Two battery packs hang under a drone's body plate in this carrier. Renters change them by hand from the rear.

Datum: the plate's underside, on the aircraft's centre.
- Packs: side by side, each 91 wide, 200 long and 64 mm high, 2.6 kg.
- Foam: 3 mm under and in front of the packs. Pads 12 mm thick on the plate press on them from above.
- Fixing points: M3, at 105 mm to each side and 32 mm ahead and behind.
- Leg fittings: they start 100 mm to each side, and leave 94 mm free between them, centred fore and aft.
- Straps: two of 20 mm webbing, sewn on at both sides, close the rear.
- Depth: at most 90 mm, since a load rides below.

Landings reach 2 g. No edge may cut a strap. Build 200 a year.

At 200 a year a bent sheet needs no tooling, so I choose 2 mm 5052-H32, which bends well, laser cut and folded to a hat section.

The depth adds up from the packs: 2 mm sheet, 3 mm foam, 64 mm pack and 12 mm foam squeezed to 11 make 80 mm. The walls stand 190 mm apart inside, which leaves 3 mm beside each pack. A 40 mm lip across the front stops the packs as they slide in, and the rear stays open.

The leg fittings decide the walls' outline. Only a neck 84 mm long rises to the plate between them, and its feet turn outward to the four screws. At 2 g each screw carries 5.2 × 9.81 × 2 / 4 = 26 N.

Behind the neck, two 4 × 21 mm slots in each wall leave an 11 mm bar for the webbing. Windows in floor and walls save mass. The piece is tumbled before anodising, to take the edges off.

The part in build123d (millimetres):

```python
"""Battery cradle. z = 0 is the underside of its floor, 80 mm below the plate's underside; the front is at -y."""

import math
from build123d import *

CLEAR = {2.5: 2.9, 3: 3.4, 4: 4.5, 5: 5.5}
DECK = 440  # height of the drone's arms over the ground
FLOOR_T = 1.5
CLAMP_H = 20
FLOOR_TOP = DECK - CLAMP_H
BELLY = FLOOR_TOP - FLOOR_T
STANDOFF_AT = (105, 32)
PAD_T = 3
SHEET_T = BEND_R = 2  # the sheet's thickness, and the inner radius of its bends
PACK = (91, 200, 64)
PACK_X = 46.5
CRADLE_Z, CRADLE_IN, CRADLE_HALF, CRADLE_NECK, CRADLE_OUT = BELLY - 80, 95, PACK[1] / 2 + PAD_T - BEND_R, 42, 112
CRADLE_STOP = (88, 40)  # half width and height of the lip that the packs are pushed against
STRAP_W = 20
STRAP_Z = (33.5, 57)
STRAP_BAR = (75, 86)


def sketch(points, plane=Plane.XY):
    """A polygon on a plane; a point's third number rounds that corner."""
    with BuildSketch(plane) as shape:
        with BuildLine():
            Polyline([p[:2] for p in points], close=True)
        make_face()
        for x, y, radius in (p for p in points if len(p) > 2):
            fillet(shape.vertices().sort_by_distance((x, y, 0))[0], radius)
    return shape.sketch


def turned(point, angle):
    c, s = math.cos(math.radians(angle)), math.sin(math.radians(angle))
    return point[0] * c - point[1] * s, point[0] * s + point[1] * c


def mirrored(x, y):
    return [(x, y), (-x, y), (-x, -y), (x, -y)]


def facing(point, way):
    """A place whose z points along way."""
    return Location(Plane(point, z_dir=way))


def drill(points, way, diameter, depth):
    """Flat-ended holes that start at the points and run along way."""
    with Locations(*[facing(p, way) for p in points]):
        Cylinder(diameter / 2, depth, align=(Align.CENTER, Align.CENTER, Align.MIN), mode=Mode.SUBTRACT)


def bent_section(runs, thick):
    """The section of sheet that leaves the origin along +x: runs of (bend angle, straight length), bent to a radius of its thickness; a positive angle bends up."""
    under, over, at, heading = [], [], Vector(0, 0), 0
    for angle, length in runs:
        across = Vector(*turned((0, 1), heading))
        centre = at + across * (2 * thick if angle > 0 else -thick)
        for side, start in ((under, at), (over, at + across * thick)):
            arc = [centre + (start - centre).rotate(Axis.Z, angle * k / 2) for k in range(3)]
            side += [Edge.make_three_point_arc(*arc), Edge.make_line(arc[2], arc[2] + Vector(*turned((length, 0), heading + angle)))]
        at, heading = under[-1] @ 1, heading + angle
    return Face(Wire([*under, *over, Edge.make_line((0, 0), (0, thick)), Edge.make_line(under[-1] @ 1, over[-1] @ 1)]))


def flange(a, b, runs, thick=SHEET_T):
    """Bends a flange on the edge a to b of a sheet that lies on z = 0, to the edge's right."""
    along = Vector(*b) - Vector(*a)
    extrude(Plane(b, x_dir=along.cross(Vector(0, 0, 1)), z_dir=-along) * bent_section(runs, thick), along.length, dir=-along.normalized())


UP, DOWN = (0, 0, 1), (0, 0, -1)
STANDOFFS = mirrored(*STANDOFF_AT)
CRADLE_HEEL = CRADLE_IN - BEND_R
CRADLE_RUNS = [(90, BELLY - CRADLE_Z - 2 * (SHEET_T + BEND_R)), (-90, CRADLE_OUT - CRADLE_IN - SHEET_T - BEND_R)]
CRADLE_LIP = ((-CRADLE_STOP[0], -CRADLE_HALF), (CRADLE_STOP[0], -CRADLE_HALF), [(90, CRADLE_STOP[1] - SHEET_T - BEND_R)])
CRADLE_KERB, CRADLE_SHOULDERS = 16, (60, 71)  # a side wall's height at its ends, and before and behind the neck that passes between the leg sockets
CRADLE_WINDOW = (34, 56, 30)  # height of its middle, length, height


def cradle_cuts():
    """What is cut from each side wall, seen from +x, with the front at the left."""
    (front, back), top, end = CRADLE_SHOULDERS, 2 * (BELLY - CRADLE_Z), STRAP_BAR[1]
    with BuildSketch() as cuts:
        add(sketch([(-CRADLE_HALF, CRADLE_KERB), (-CRADLE_NECK, front), (-CRADLE_NECK, top), (-CRADLE_HALF, top)]))
        add(sketch([(CRADLE_HALF, CRADLE_KERB), (CRADLE_HALF, top), (CRADLE_NECK, top), (CRADLE_NECK, back, 2), (end, back, 3), (end, CRADLE_KERB, 4)]))
        with Locations((0, CRADLE_WINDOW[0])):
            RectangleRounded(*CRADLE_WINDOW[1:], 10)
        with Locations(*[(STRAP_BAR[0] - 2, z) for z in STRAP_Z]):
            RectangleRounded(4, STRAP_W + 1, 0.5)
    return cuts.sketch


def cradle_floor():
    with BuildSketch() as floor:
        Rectangle(2 * CRADLE_HEEL, 2 * CRADLE_HALF)
        with Locations(*mirrored(PACK_X, 45)):
            RectangleRounded(60, 66, 10, mode=Mode.SUBTRACT)
    return floor.sketch


height = BELLY - CRADLE_Z
with BuildPart() as cradle:
    extrude(cradle_floor(), SHEET_T, dir=UP)
    for s in (1, -1):
        flange((s * CRADLE_HEEL, -s * CRADLE_HALF), (s * CRADLE_HEEL, s * CRADLE_HALF), CRADLE_RUNS)
    extrude(Plane.YZ * cradle_cuts(), CRADLE_OUT, both=True, mode=Mode.SUBTRACT)
    flange(*CRADLE_LIP)
    drill([(x, y, height) for x, y in STANDOFFS], DOWN, CLEAR[3], SHEET_T)

result = cradle.part
```
